Two of these hold up the front edge of a controller board above the chassis plate of a small robot. Heights are from the plate's top face.

- Foot: stands on a washer 12 mm across, whose top is at 1 mm. The washer and the 1.5 mm plate have 3.2 mm holes.
- Head: carries the board's underside at 30 mm. The board is 1.6 mm thick with a 3.2 mm hole on the same axis.
- A battery holder slides past, its side 6.25 mm from the post's axis.
- Load: a hand pressing down, up to 50 N on one post.
- The board must come off from above, and the post from below, with a screwdriver.
- Indoors, dry.
- Ten a year.

The length follows from the heights: 30 - 1 = 29 mm. Strength hardly matters. Around a 3 mm thread, a 6 mm bar has 21 mm² left, and 50 N on that is 2.4 MPa.

The threads set the diameter. The 3.2 mm holes suit M3, and 6 mm bar leaves 1.5 mm of wall around it. It also stays 3.25 mm clear of the battery holder. I use 6061-T6 because it taps cleanly and holds a thread that is undone now and then.

Each end is faced and tapped 8 mm deep, with two pitches of core hole below the thread for the tap to run out. The two holes end 9.5 mm apart, so the middle stays solid. A 0.3 mm chamfer breaks each rim. The ends are alike, so the post can't be fitted upside down.

CAD program (FreeCAD, mm):

```python
"""Front board post.

z = 0 is the post's foot, on top of the washer. PLATE_Z, DECK (the plate's top face) and CONTROL_Z (the board's underside) are heights above the floor.
"""

import math
import FreeCAD as App
import Part
from FreeCAD import Vector

PITCH = {2: 0.4, 2.5: 0.45, 3: 0.5}
DRILL_POINT = 118
TAP_RUNOUT = 2  # pitches of core hole under a blind thread
EDGE = 0.3  # edge break and lead-in
PLATE_T = 1.5
PLATE_Z = 37.5
DECK = PLATE_Z + PLATE_T
POST_D = 6
POST_THREAD = 8
CONTROL_Z = 69
WASHER_T = 1
FRONT_BOARD_POST = (POST_D, CONTROL_Z - DECK - WASHER_T, 3, 3)


def point_length(d):
    return d / 2 / math.tan(math.radians(DRILL_POINT / 2))


def tapped_hole(thread, depth, mouth, way):
    """Blind tapped hole on the axis, from z = mouth in the direction way."""
    core, drilled = thread - PITCH[thread], depth + TAP_RUNOUT * PITCH[thread]
    start, axis = Vector(0, 0, mouth), Vector(0, 0, way)
    threaded = Part.makeCylinder(thread / 2, depth, start, axis)
    core_hole = Part.makeCylinder(core / 2, drilled, start, axis)
    point = Part.makeCone(core / 2, 0, point_length(core), start + axis * drilled, axis)
    return threaded.multiFuse([core_hole, point]).removeSplitter()


def post(d, length, foot_thread, top_thread):
    part = Part.makeCylinder(d / 2, length)
    part = part.makeChamfer(EDGE, [e for e in part.Edges if isinstance(e.Curve, Part.Circle)])
    part = part.cut(tapped_hole(foot_thread, POST_THREAD, 0, 1))
    part = part.cut(tapped_hole(top_thread, POST_THREAD, length, -1))
    return part.removeSplitter()


result = post(*FRONT_BOARD_POST)
Part.show(result)
```
